- Function: joins four vacuum hoses inside an instrument's cabinet to one KF 25 flange outside, where the laboratory's backing pump connects.
- Outlet: KF 25, 40 mm across, with a 26.2 mm recess for the centring ring. The clamp needs 10 mm free behind the flange.
- Panel: 3 mm steel with a 42 mm hole. Three M4 clearance holes lie on a 52 mm circle, one at the top. The part goes in from inside.
- Hose from the ion source: M16 fitting, 12 mm thread, 22 mm hexagon, 12 mm bore.
- Hoses from three turbopumps: M10 fittings, 10 mm thread, 13 mm hexagon, 6 mm bore. All fittings face into the cabinet and seal on a flat face.
- Pull of the evacuated hose: 53 N.
- Quantity: 150 a year.

All four inlets can face one way, opposite the outlet, so the part is a turned piece with drilled ends. Aluminium 6061 seals well enough at backing pressure and cuts fast.

The body is 64 mm across and 30 mm long. It bears on the panel's inner face, and three M4 threads 11 mm deep hold it there. A 28 mm neck carries the flange through the panel and leaves 12.4 mm behind it for the clamp.

A 24 mm bore runs in from the flange and stops 12 mm short of the back, which leaves metal for the threads. The M16 port sits 10 mm above centre and the three M10 ports lie on a 15 mm radius below. That is the room the hexagons need.

Each M10 hole runs 6 mm past the bore's floor and breaks into its side. The window is about 7 × 6 mm, or 42 mm², more than the 28 mm² of the fitting.

The model, in build123d:

```python
"""Foreline."""

from math import cos, radians, sin
from build123d import *

Z = Vector(0, 0, 1)
CUT = Mode.SUBTRACT


def circle(radius, count, start=0):
    return [(radius * cos(radians(start + 360 * k / count)), radius * sin(radians(start + 360 * k / count))) for k in range(count)]


def at_z(points, z):
    return [(x, y, z) for x, y in points]


FORELINE_SCREWS, FORELINE_MAIN, FORELINE_PORTS = circle(26, 3, 90), (0, 10), [circle(15, 1, angle)[0] for angle in (200, 270, 340)]


def outline(corners):
    """A sketch from corners (x, y) or (x, y, radius)."""
    with BuildSketch(mode=Mode.PRIVATE) as sketch:
        Polygon(*[corner[:2] for corner in corners], align=None)
        for x, y, radius in (corner for corner in corners if any(corner[2:])):
            fillet(sketch.vertices().sort_by_distance((x, y))[0], radius)
    return sketch.sketch


def spin(profile, mode=Mode.ADD):
    """Revolves corners (r, z) about z."""
    revolve(Plane.XZ * outline(profile), Axis.Z, mode=mode)


def boss(points, way, diameter, length, mode=Mode.ADD):
    with Locations(*[Plane(point, z_dir=way) for point in points]):
        Cylinder(diameter / 2, length, align=(Align.CENTER, Align.CENTER, Align.MIN), mode=mode)


def drill(points, way, diameter, depth):
    boss(points, way, diameter, depth, CUT)


with BuildPart() as part:  # KF 25 flange
    spin([(0, -18), (12, -18), (12, 17.5), (13.1, 17.5), (13.1, 20), (20, 20), (20, 17), (14, 15.4), (14, 0), (32, 0), (32, -30), (0, -30)])
    drill(at_z(FORELINE_SCREWS, 0), -Z, 4, 11)
    drill(at_z(FORELINE_PORTS, -30), Z, 10, 18)
    drill(at_z([FORELINE_MAIN], -30), Z, 16, 18)

result = part.part
```
